This plate parts a servo's motor from its gears and sets their centres, to well within 0.055 mm at the motor. With x from the case centre and z from its underside, it carries at x = −9.7 a motor (17 mm across, face z = 21.2, nose 6.0 mm, M1.6 screws at y = ±6, pinion 4.1 mm across up to z = 24.5) and above it a fixed 2 mm axle, inside a gear hollow 8.6 mm wide that closes at z = 28.5; at x = −0.7 a 4 mm bush, over which a wheel of 7.5 mm radius turns at z = 23.3 to 24.3; and at x = 10.3 a 5 × 9 × 2.5 mm bearing from z = 24.7, held by its bore under 159 N at stall on a 20 mm horn and 206 N on a 10 mm one, with a potentiometer's 3 mm shaft through it. The potentiometer hangs from two 1.7 mm screws at y = ±6.9, with the tops of its ears at z = 17.5 and a 4.2 mm pilot from z = 21.0 to 22.2. Four 2 mm case screws pass at x = ±17.8, y = ±7.7, and two 1.6 mm screws at x = 3.9, y = ±7.9. The plate rests at z = 20.2 in a 37.6 × 17.4 mm opening, is clamped at z = 22.8, and above that must centre a cover by lands 37.9 and 17.7 mm apart; 30,000 yearly.

The shape is too involved to machine whole, and the centres are too close for a mould alone. So I mould it in PA6-GF30 with stock on the seats and mill those.

The motor's nose gets a 6.02 mm seat, which holds its line to 0.01 mm. A bridge arches over the pinion and grips the axle in a 1.98 mm bore. It is open on one side so that the wheel can reach the pinion, and 8 mm across, so that the hollow gear can turn round it.

The wheel comes within 3.5 mm of the bearing's axis, so a slim spigot holds the bearing from inside. At its shoulder, 206 N × 1.25 mm bends the 4.99 mm tube to 26 MPa before any notch effect. A flare 12 mm across and 1.5 high braces the foot, cut flat beside the wheel, with a 0.6 mm root radius there.

Six guides meet the cover's lands with 0.01 mm of play a side.

The part in CadQuery (millimetres):

```python
"""Gear deck. The plate between motor and gears; its seats and guides are moulded with stock and milled"""

import math
import cadquery as cq

LENGTH = 40.2
WIDTH = 20
WALL = 1.3
DRAFT = 0.5
UPPER_SEAM = 20.9
ROOM_L, ROOM_W = LENGTH - 2 * WALL, WIDTH - 2 * WALL
SLIP = 0.1  # play a side of the deck in its opening
LEAD_IN = 0.3
CASE_SCREW_X, CASE_SCREW_Y = 17.8, 7.7
CHANNEL_R = 1.15
TOP_SCREW_X = 3.9
TOP_SCREW_Y = 7.9
TOP_HOLE_D = 1.8
COLUMN_W = 3.8
CASE_SCREWS = [(i * CASE_SCREW_X, j * CASE_SCREW_Y) for i in (-1, 1) for j in (-1, 1)]
TOP_SCREWS = [(TOP_SCREW_X, j * TOP_SCREW_Y) for j in (-1, 1)]
REBATE_H = 0.7


def pitch_r(teeth, module):
    return teeth * module / 2


SECOND_PINION_R, THIRD_WHEEL_R = pitch_r(10, 0.4), pitch_r(35, 0.4)
THIRD_PINION_R, OUTPUT_WHEEL_R = pitch_r(11, 0.5), pitch_r(33, 0.5)
OUTPUT_X = 10.3
CENTRE_X = OUTPUT_X - OUTPUT_WHEEL_R - THIRD_PINION_R
MOTOR_X = CENTRE_X - THIRD_WHEEL_R - SECOND_PINION_R
AXLE_D = 2  # the fixed axle above the motor
TIGHT_BORE = AXLE_D - 0.02
SECOND_AXLE_L = 10
AXLE_TOP = 35.5
DECK_UNDER, DECK_TOP = 21.2, 22.8
DECK_FOOT = UPPER_SEAM - REBATE_H
LIP_T, TONGUE_H, END_TONGUE_Y, END_TONGUE_L = 0.8, 1, 5.2, 1.8
BRIDGE_D, BRIDGE_ROOM_D, BRIDGE_CAP_D, BRIDGE_WINDOW_X = 8, 5.7, 5.6, 1.1
BRIDGE_CEILING, BRIDGE_WALL_TOP, BRIDGE_TOP = 24.8, 26.4, 28.3
SPIGOT_FOOT_D, SPIGOT_SHOULDER_D, SPIGOT_D, SPIGOT_BORE = 6.4, 5.8, 4.99, 3.2
FLARE_D, FLARE_TOP_D, FLARE_H, FLARE_DRAFT, FLARE_ROOT_R = 12, 7.2, 1.5, 3, 0.6  # a flare braces the spigot against the thrust of the last mesh
BUSH_HOLE_D = 4
REGISTER_L, REGISTER_W, REGISTER_PLAY = ROOM_L + 0.3, ROOM_W + 0.3, 0.01  # play a side
GUIDE_T, GUIDE_TOP, GUIDE_LEAD_IN = 1.4, 24.4, 0.4
END_GUIDE_L, SIDE_GUIDE_L, SIDE_GUIDE_X = 8, 3, 12.7
GUIDES = [*[((i * REGISTER_L / 2, 0), 90 - 90 * i, END_GUIDE_L) for i in (-1, 1)],
          *[((i * SIDE_GUIDE_X, j * REGISTER_W / 2), 90 * j, SIDE_GUIDE_L) for i in (-1, 1) for j in (-1, 1)]]
LOWER_BEARING = (5, 9, 2.5)
OUTPUT_Z = 24.7
MOTOR_NOSE_D = 6
MOTOR_SCREW_Y = 6
MOTOR_HOLE_D = 1.8
MOTOR_PILOT_D, MOTOR_PILOT_TOP = MOTOR_NOSE_D + 0.02, DECK_TOP + 0.2  # the nose holds the centres of the first mesh to 0.01; its backlash bears 0.055
POT_H = 4.5
POT_PILOT_D = 4.2
POT_PILOT_L = 1.2
POT_EAR_T = 1
POT_SEAT_D = POT_PILOT_D + 0.04  # the pilot sets the potentiometer's shaft in line with the bearing
POT_SCREW_Y = 6.9
POT_SCREW_L = 5
POT_PILOT_HOLE = 1.35
POT_POST_D = 3.4
POT_Z = DECK_UNDER - 2 * SLIP  # only its ears bear on the deck
POT_EAR_Z = POT_Z - POT_H
LIP_FROM_X = -4


def level(z):
    return cq.Workplane("XY", origin=(0, 0, z))


def cone(foot_r, top_r, height, foot):
    """An upright cone on the centre of its foot."""
    return cq.Workplane(obj=cq.Solid.makeCone(foot_r, top_r, height, cq.Vector(*foot)))


def half_section(points):
    """The (radius, z) outline of a round piece, ready to revolve about z."""
    return cq.Workplane("XZ").polyline(points).close()


def corner_blocks(r, height):
    """A block in each corner of the case, rounded to r about the case screw."""
    reach = 4
    middles = [(x + math.copysign(reach - r, x), y + math.copysign(reach - r, y)) for x, y in CASE_SCREWS]
    return level(DECK_FOOT).pushPoints(middles).rect(2 * reach, 2 * reach).extrude(height).edges("|Z").fillet(r)


def spigot_outline(height):
    """What fits inside the case walls and clears the four case screws."""
    return (
        level(DECK_FOOT)
        .rect(ROOM_L - 2 * SLIP, ROOM_W - 2 * SLIP)
        .extrude(height)
        .cut(corner_blocks(CHANNEL_R, height))
    )


def tongues():
    """Six tongues that locate the deck in its opening."""
    x, y = ROOM_L / 2 - SLIP - LIP_T / 2, ROOM_W / 2 - SLIP - LIP_T / 2
    return (
        level(DECK_FOOT - TONGUE_H)
        .pushPoints([(OUTPUT_X, y), (OUTPUT_X, -y)])
        .rect(7, LIP_T)
        .pushPoints([(-x, END_TONGUE_Y), (-x, -END_TONGUE_Y)])
        .rect(LIP_T, END_TONGUE_L)
        .pushPoints([(x, 4.4), (x, -4.4)])
        .rect(LIP_T, 1.1)
        .extrude(TONGUE_H)
    )


def bridge_room():
    """The room for the motor pinion under the deck's bridge."""
    return cone(BRIDGE_ROOM_D / 2, BRIDGE_CAP_D / 2, BRIDGE_CEILING - DECK_TOP, (MOTOR_X, 0, DECK_TOP))


stock = 0

bearing_r, spigot_top = SPIGOT_D / 2 + stock, OUTPUT_Z + LOWER_BEARING[2]
post_z, axle_foot = POT_EAR_Z + POT_EAR_T, AXLE_TOP - SECOND_AXLE_L

window_lean = (BRIDGE_WALL_TOP - DECK_TOP) * math.tan(math.radians(3))
window = (
    cq.Workplane("XZ")
    .polyline([
        (BRIDGE_WINDOW_X, DECK_TOP),
        (BRIDGE_D, DECK_TOP),
        (BRIDGE_D, BRIDGE_WALL_TOP),
        (BRIDGE_WINDOW_X - window_lean, BRIDGE_WALL_TOP),
    ])
    .close()
    .extrude(BRIDGE_D, both=True)
)
bridge = (
    level(DECK_TOP)
    .circle(BRIDGE_D / 2)
    .extrude(BRIDGE_WALL_TOP - DECK_TOP, taper=2 * DRAFT)
    .cut(window)
    .union(level(BRIDGE_CEILING).circle(BRIDGE_CAP_D / 2).extrude(BRIDGE_TOP - BRIDGE_CEILING, taper=5))
    .cut(level(axle_foot).circle(TIGHT_BORE / 2 - stock).extrude(BRIDGE_TOP - axle_foot))
    .cut(cone(TIGHT_BORE / 2 - stock, TIGHT_BORE / 2 + 0.2, 0.2 + stock, (0, 0, BRIDGE_TOP - 0.2 - stock)))
)

flare_lean = FLARE_H * math.tan(math.radians(FLARE_DRAFT))
flare = cone(FLARE_D / 2, FLARE_TOP_D / 2, FLARE_H, (0, 0, 0)).cut(
    cq.Workplane("XZ")
    .polyline([
        (-SPIGOT_FOOT_D / 2, 0),
        (-SPIGOT_FOOT_D / 2 + flare_lean, FLARE_H),
        (-FLARE_D, FLARE_H),
        (-FLARE_D, 0),
    ])
    .close()
    .extrude(FLARE_D, both=True)
)

# a guide is drawn facing +x, with its land at x = 0
face_x = stock - REGISTER_PLAY
guide = [
    (-GUIDE_T, DECK_TOP),
    (face_x, DECK_TOP),
    (face_x, GUIDE_TOP - GUIDE_LEAD_IN - stock),
    (-REGISTER_PLAY - GUIDE_LEAD_IN, GUIDE_TOP),
    (-GUIDE_T, GUIDE_TOP),
]

deck = spigot_outline(DECK_TOP - DECK_FOOT)

# the underside is hollowed to a rim, which breaks off round the motor, and a pad at each screw
hollow_h = DECK_UNDER - DECK_FOOT
hollow = (
    level(DECK_FOOT)
    .rect(ROOM_L - 2 * (SLIP + LIP_T), ROOM_W - 2 * (SLIP + LIP_T))
    .extrude(hollow_h)
    .union(level(DECK_FOOT).center(MOTOR_X, 0).rect(2 * (LIP_FROM_X - MOTOR_X), WIDTH).extrude(hollow_h))
    .union(level(DECK_FOOT).center(MOTOR_X, 0).rect(WIDTH, 8.8).extrude(hollow_h))
    .cut(corner_blocks(CHANNEL_R + LIP_T, hollow_h))
    .cut(level(DECK_FOOT).pushPoints(TOP_SCREWS).circle(COLUMN_W / 2).extrude(hollow_h))
)
deck = deck.cut(hollow).union(tongues())

slot_w = TOP_HOLE_D + 2 * SLIP
deck = deck.cut(
    level(DECK_FOOT)
    .pushPoints([(x, y + math.copysign(1, y)) for x, y in TOP_SCREWS])
    .slot2D(2 + slot_w, slot_w, 90)
    .extrude(DECK_TOP - DECK_FOOT)
)

for (x, y), way, length in GUIDES:
    deck = deck.union(
        cq.Workplane("XZ")
        .polyline(guide)
        .close()
        .extrude(length / 2, both=True)
        .rotate((0, 0, 0), (0, 0, 1), way)
        .translate((x, y, 0))
    )

# posts for the potentiometer
posts = [(OUTPUT_X, j * POT_SCREW_Y) for j in (-1, 1)]
for x, y in posts:
    deck = deck.union(cone(POT_POST_D / 2 - 0.1, POT_POST_D / 2, DECK_UNDER - post_z, (x, y, post_z)))
deck = deck.cut(
    level(post_z).pushPoints(posts).circle(POT_PILOT_HOLE / 2).extrude(POT_SCREW_L - POT_EAR_T + 0.5)
)

# the bridge over the motor pinion carries the second axle
deck = deck.union(bridge.translate((MOTOR_X, 0, 0))).cut(bridge_room())

# the spigot of the lower bearing stands in a flare, which is flat where the first wheel slides in
deck = (
    deck.union(flare.translate((OUTPUT_X, 0, DECK_TOP)))
    .edges(cq.selectors.NearestToPointSelector((OUTPUT_X - SPIGOT_FOOT_D / 2, 0, DECK_TOP)))
    .fillet(FLARE_ROOT_R)
)
spigot = [
    (0, DECK_TOP),
    (SPIGOT_FOOT_D / 2, DECK_TOP),
    (SPIGOT_SHOULDER_D / 2, OUTPUT_Z),
    (bearing_r, OUTPUT_Z),
    (bearing_r, spigot_top - 0.2 - stock),
    (SPIGOT_D / 2 - 0.2, spigot_top),
    (0, spigot_top),
]
deck = (
    deck.union(half_section(spigot).revolve(360, (0, 0, 0), (0, 1, 0)).translate((OUTPUT_X, 0, 0)))
    .cut(cone(SPIGOT_BORE / 2 + 0.1, SPIGOT_BORE / 2, spigot_top - DECK_UNDER, (OUTPUT_X, 0, DECK_UNDER)))
    .cut(level(DECK_UNDER).center(OUTPUT_X, 0).circle(POT_SEAT_D / 2 - stock).extrude(POT_PILOT_L))
    .cut(cone(POT_SEAT_D / 2 + LEAD_IN, POT_SEAT_D / 2 - stock, LEAD_IN + stock, (OUTPUT_X, 0, DECK_UNDER)))
)

deck = deck.cut(
    level(DECK_UNDER)
    .pushPoints([(MOTOR_X, j * MOTOR_SCREW_Y) for j in (-1, 1)])
    .circle(MOTOR_HOLE_D / 2)
    .pushPoints([(CENTRE_X, 0)])
    .circle(BUSH_HOLE_D / 2 - stock)
    .extrude(DECK_TOP - DECK_UNDER)
)
pilot_top = DECK_TOP if stock else MOTOR_PILOT_TOP
deck = (
    deck.cut(level(DECK_UNDER).center(MOTOR_X, 0).circle(MOTOR_PILOT_D / 2 - stock).extrude(pilot_top - DECK_UNDER))
    .cut(cone(MOTOR_PILOT_D / 2 + LEAD_IN, MOTOR_PILOT_D / 2 - stock, LEAD_IN + stock, (MOTOR_X, 0, DECK_UNDER)))
)

result = deck
```
